- One needed per year, for the front axle of a walking snow rover.
- It joins a flat chain wheel to the axle and passes on the full drive torque, 56 N m at peak. The chain pulls 660 N in the plane of the wheel.
- Axle: 19.98 mm, with a 6 × 6 × 28 mm key that stands 2.5 mm out of it.
- Chain wheel: 3 mm thick, with a 32.2 mm centre hole and five 5.5 mm holes evenly spaced on a 46 mm circle. It must run true to the axle.
- Lengths from the wheel's inboard face: the key runs from 2 to 30 mm, and a bearing begins at 67.5 mm.
- Nothing else holds the wheel along the axle.
- Wet snow, down to −40 °C.

Torque, centring and endwise hold each get their own feature. The piece is turned from 6061-T6 bar, with spigot, flange and bore cut in one chucking so that the wheel runs true.

The spigot is 32 mm across and 3 mm long, as thick as the wheel it centres. Behind it a 60 mm flange, 10 mm thick, has five M5 threads. At peak each screw carries 56 / 0.023 / 5 = 490 N across it.

A 36 mm boss brings the length to 32 mm, enough to cover the whole key. The key pushes with 56 / 0.010 = 5.6 kN on about 22 × 2.5 mm, or 102 MPa, which 6061-T6 takes. About 5 mm of wall remains over the keyway. An M5 set screw through the boss, a quarter turn from the key, stops it from sliding along the axle.

The part in CadQuery (millimetres):

```python
"""Carrier. The keyed flange that carries the chain wheel."""

import cadquery as cq

PLATE_T = 3
BREAK = 0.5
SHAFT_D = 20
CHAIN_WHEEL_ARMS = 5
CARRIER_D, CARRIER_T, CARRIER_BOSS, CARRIER_L, CARRIER_SPIGOT, CARRIER_PCD = 60, 10, 36, 32, 32, 46
KEYS = {15: (5, 3, 9.8), 17: (5, 3, 10.8), 20: (6, 3.5, 12.8)}


def turned(*corners):
    """Round piece from its half section (radius, height)."""
    return cq.Workplane("XZ").polyline(corners).close().revolve(360, (0, 0), (0, 1))


def keyway(bore, length):
    """A keyway on the +x side of a bore."""
    wide, _, reach = KEYS[bore]
    return cq.Workplane("XY").center(reach / 2, 0).rect(reach, wide).extrude(length)


CARRIER_SCREW_Z = (PLATE_T + CARRIER_T + CARRIER_L) / 2

bore, flange = SHAFT_D / 2, PLATE_T + CARRIER_T
carrier = turned((bore, BREAK), (bore + BREAK, 0), (CARRIER_SPIGOT / 2 - BREAK, 0), (CARRIER_SPIGOT / 2, BREAK), (CARRIER_SPIGOT / 2, PLATE_T), (CARRIER_D / 2, PLATE_T),
                 (CARRIER_D / 2, flange), (CARRIER_BOSS / 2, flange), (CARRIER_BOSS / 2, CARRIER_L - BREAK), (CARRIER_BOSS / 2 - BREAK, CARRIER_L),
                 (bore + BREAK, CARRIER_L), (bore, CARRIER_L - BREAK))
holes = (
    cq.Workplane("XY")
    .polarArray(CARRIER_PCD / 2, 180, 360, CHAIN_WHEEL_ARMS)
    .circle(2.5)
    .extrude(CARRIER_L)
)
screw = cq.Workplane("XZ", origin=(0, 0, CARRIER_SCREW_Z)).circle(2.5).extrude(-CARRIER_BOSS)

result = carrier.cut(keyway(SHAFT_D, CARRIER_L)).cut(holes).cut(screw)
```
